Each upright lock rod on a container's outside doors needs a catch at its top and bottom, which holds the shut leaf against its gasket. From the rod's axis, the flat steel face of header or sill, 100 mm high, lies 32 mm behind, and 23 mm in front is free; the rod ends in an 18 mm neck with a toe 14 mm thick and 24 mm high that reaches 26 mm from the axis, enters pointing at the frame and then turns 90° to lie along it. If the leaf is blocked while someone pulls the handle, the toe drags outward with an estimated 1.9 kN; we need 2800 a year, for leaves hinged on the left and on the right.

The toe must enter freely, then be held from the front. That takes a hook on one side and a guide horn on the other, both standing on a plate. Cast in steel by the lost-wax process, they are one piece; cut from bar, most of the metal would become chips.

The horns stand 24 mm apart, which leaves the neck 3 mm on each side, and their sloped tips lead the toe in. Once turned, the toe lies behind the hook's face, 7 mm in front of the axis, and overlaps it by 14 mm.

With 1.9 kN near the hook's tip, its 12.5 x 24 mm wall sees about 1900 x 20 / 625 = 61 MPa in bending and 6 MPa in tension. Fillets of 2 mm ease the roots.

The plate, 100 x 44 x 5 mm, is welded to the frame. The keeper is symmetrical about its mid-height, so turned over it serves doors of the other hand.

CAD program (FreeCAD, mm):

```python
"""Keeper. About the rod's axis: a hook over the cam's toe on +x, a guide horn on -x."""

import FreeCAD as App
import Part
from FreeCAD import Vector

ROD_Y = -32
TOE_REACH, TOE_T, TOE_H = 26, 14, 24


def horn(points):
    outline = [Vector(x, y, -TOE_H / 2) for x, y in points]
    face = Part.Face(Part.makePolygon(outline + outline[:1]))
    solid = face.extrude(Vector(0, 0, TOE_H))
    corners = [
        e for e in solid.Edges
        if abs(e.CenterOfMass.z) < 1e-6 and e.CenterOfMass.y < 10
        and abs(e.Vertexes[0].Z - e.Vertexes[1].Z) > TOE_H / 2
    ]
    return solid.makeFillet(2, corners)


seat, hook = -ROD_Y, -TOE_T / 2
keeper = Part.makeBox(100, 5, 44, Vector(-50, seat - 5, -22))
keeper = keeper.makeFillet(8, [e for e in keeper.Edges if abs(e.CenterOfMass.y - (seat - 2.5)) < 1e-6])

horns = [
    horn([(TOE_REACH + 2, seat - 1), (TOE_REACH + 2, hook), (12, hook), (12, hook - 7), (20, hook - 12), (40, hook - 12), (42, seat - 1)]),
    horn([(-36, seat - 1), (-32, -12), (-22, -12), (-12, 6), (-12, seat - 1)]),
]
keeper = keeper.multiFuse(horns).removeSplitter()

# the roots of the horns, on the front of the plate
roots = [
    e for e in keeper.Edges
    if abs(e.CenterOfMass.y - (seat - 5)) < 1e-6
    and abs(e.CenterOfMass.x) < 45
    and abs(e.CenterOfMass.z) < TOE_H / 2 + 1
]
keeper = keeper.makeFillet(2, roots)

result = keeper
Part.show(result)
```
